The front bearing of a servo motor must not creep back out of its seat in the aluminium front shield. This part holds it in from behind.

Measured from the bearing's rear face, on the axis:
- The bearing is a 6206-2RS, 62 mm outside, and stands 0.15 mm proud of the shield's hub. Only its outer ring may be touched.
- The shaft behind it is 37 mm in diameter and turns at up to 3,000 rpm.
- Three clearance holes for M4 screws run through the shield at radius 39 mm, 120° apart. The screws enter from the front and reach 5 mm behind the bearing, and nobody can hold a nut behind.
- Out to radius 47 mm, the winding's insulation begins 6.5 mm behind the bearing; keep within that radius and 6 mm deep.
- Thrust is 98 N.

12,000 are needed each year.

With no access behind, the retainer has to be its own nut. It is a 4 mm plate of C45 with three M4 threads right through it, more than five turns each. It is stamped, then drilled and tapped in a jig, and zinc-plated.

The bore is 54 mm, so the plate bears on the outer ring only and stays 8.5 mm clear of the shaft all round. The body is 72 mm across. Ears of 5.5 mm radius reach out to the screws, blended with 3 mm fillets, so the plate carries no full-width rim out there.

Because the bearing stands 0.15 mm proud, the plate meets the ring before the hub, and the screws clamp the bearing. The 98 N of thrust is small beside the preload of three M4 screws. At 4 mm the plate leaves 2.5 mm to the winding's insulation. The screws' ends stand 1 mm out of it and leave 1.5 mm, within the 6 mm allowed.

The part in OpenSCAD (millimetres):

```openscad
// Bearing retainer.

$fn = 192;

RETAINER_D = 72;
RETAINER_BORE = 54;
RETAINER_T = 4;
RETAINER_PCD = 78;
RETAINER_EAR_R = 5.5;
EAR_HOLE_D = 4;
CORNER_R = 3;
eps = 0.01;

// Places its children at each of the three ears.
module at_ears() {
    for (i = [0 : 2])
        rotate(90 + i * 120)
            translate([RETAINER_PCD / 2, 0])
                children();
}

// Rounds every inner corner of a 2D outline.
module round_corners(radius) {
    offset(r = -radius)
        offset(delta = radius)
            children();
}

module plan() {
    difference() {
        round_corners(CORNER_R) {
            circle(d = RETAINER_D);
            at_ears() circle(r = RETAINER_EAR_R);
        }
        circle(d = RETAINER_BORE);
    }
}

difference() {
    linear_extrude(height = RETAINER_T) plan();
    at_ears()
        translate([0, 0, -eps])
            cylinder(d = EAR_HOLE_D, h = RETAINER_T + 2 * eps);
}
```
